- Holds one end of both guide rods of a gripper and closes the end of its frame.
- Datum: middle of the lower edge, on the inner face; y across, z up. The plate stands on a flat deck at z 0.
- Rods: 5 mm h6 at y ±8, z 16.5. They reach 2 mm past the inner face and are tapped M3, 7.5 deep. M3 × 8 button heads are to hand.
- Pillars behind the plate, up to z 11: M4 threads at y ±8, z 5.5, and an 8 mm gap between them, centred on y 0.
- Load: up to 210 N down and 110 N up from each rod.
- The body is 28 mm wide. Screw heads may stand out by 1 mm.
- The jaws bind if the rods are not parallel.
- 400 a year.

Parallel rods depend on where this plate sits, so it locates itself. A key 7.93 mm wide and 2 mm deep centres it in the gap between the pillars, and its lower edge squares it on the deck. I finish key, edge and rod seats in one set-up, milling from 6061 bar.

Each rod enters a blind seat of 5.03 mm, 2 mm deep. The 5 mm thickness is then used up: 2 mm of seat, 1.7 mm of floor and 1.3 mm of recess for the M3 head. The screw clamps the floor to the rod and has 6.3 mm of thread in it.

Downward load goes straight into the deck. Upward load is held by the friction of the two M4 screws. Their heads are sunk 1.4 mm and stand out 0.8. A 1 mm groove runs inside each upright edge.

The part in OpenSCAD (millimetres):

```openscad
// End plate. Seats both guide rods and is clamped to their ends. Origin: middle of the inner face's lower edge.

$fn = 96;
eps = 0.01;

WIDTH = 28;
DECK_Z = 35;
FRAME_Z = 56;
EDGE = 0.3;  // edge break
LEAD = 0.3;  // lead-in of holes and shafts
CLEAR_3 = 3.4;  // ISO 273 medium holes
CLEAR_4 = 4.5;
END_T = 5;
SIDE_T = 1;
FRAME_H = FRAME_Z - DECK_Z;
RELIEF = 1;  // square groove inside each upright edge of an end plate
RELIEF_Y = WIDTH / 2 - SIDE_T - RELIEF / 2;
END_SCREW_Y = 8;
END_SCREW_Z = 40.5;
END_SINK_D = 8;
END_SINK = 1.4;
ROD_Y = 8;
ROD_Z = 51.5;
ROD_SINK_D = 6;
ROD_SINK = 1.3;
ROD_SEAT = 2;
ROD_SEAT_D = 5.03;
WELL_W = 8;  // the well: the gap between the pillars, which takes the key
KEY_H = 9;
KEY_T = 2;
KEY_R = 1;
KEY_PLAY = 0.07;  // plate and pillars are anodised, which takes half of the play
SIDES = [-1, 1];

rod_z = ROD_Z - DECK_Z;
screw_z = END_SCREW_Z - DECK_Z;

// The part is drawn lying on its inner face: x is across, y is up, z is through the plate

module outline() {
    translate([0, FRAME_H / 2])
        hull() {
            square([WIDTH - 2 * EDGE, FRAME_H], center = true);
            square([WIDTH, FRAME_H - 2 * EDGE], center = true);
        }
}

module blank() {
    hull() {
        linear_extrude(END_T)
            offset(delta = -EDGE) outline();
        translate([0, 0, EDGE])
            linear_extrude(END_T - 2 * EDGE) outline();
    }
}

module key_outline(inset = 0) {
    offset(r = KEY_R - inset)
        square([WELL_W - KEY_PLAY - 2 * KEY_R, KEY_H - 2 * KEY_R], center = true);
}

module key() {
    hull() {
        translate([0, 0, -KEY_T])
            linear_extrude(KEY_T + eps) key_outline(LEAD);
        translate([0, 0, LEAD - KEY_T])
            linear_extrude(KEY_T - LEAD + eps) key_outline();
    }
}

// Through hole, with its counterbore in the outer face
module counterbore_hole(d, sink_d, sink) {
    translate([0, 0, -eps])
        cylinder(d = d, h = END_T + 2 * eps);
    translate([0, 0, END_T - sink])
        cylinder(d = sink_d, h = sink + eps);
}

// Blind hole in the inner face
module flat_hole(d, depth, lead) {
    translate([0, 0, -eps]) {
        cylinder(d = d, h = depth + eps);
        cylinder(r1 = d / 2 + lead + eps, r2 = d / 2, h = lead + eps);
    }
}

rotate([90, 0, 90])
    difference() {
        union() {
            blank();
            // The key centres the plate in the well; the deck sets its height and squares it
            translate([0, screw_z, 0]) key();
        }
        for (s = SIDES) {
            translate([s * RELIEF_Y - RELIEF / 2, -eps, -eps])
                cube([RELIEF, FRAME_H + 2 * eps, RELIEF + eps]);
            translate([s * END_SCREW_Y, screw_z, 0])
                counterbore_hole(CLEAR_4, END_SINK_D, END_SINK);
            translate([s * ROD_Y, rod_z, 0]) {
                counterbore_hole(CLEAR_3, ROD_SINK_D, ROD_SINK);
                // Blind seats for the rods; each rod screw clamps a seat's floor to its rod
                flat_hole(ROD_SEAT_D, ROD_SEAT, LEAD);
            }
        }
    }
```
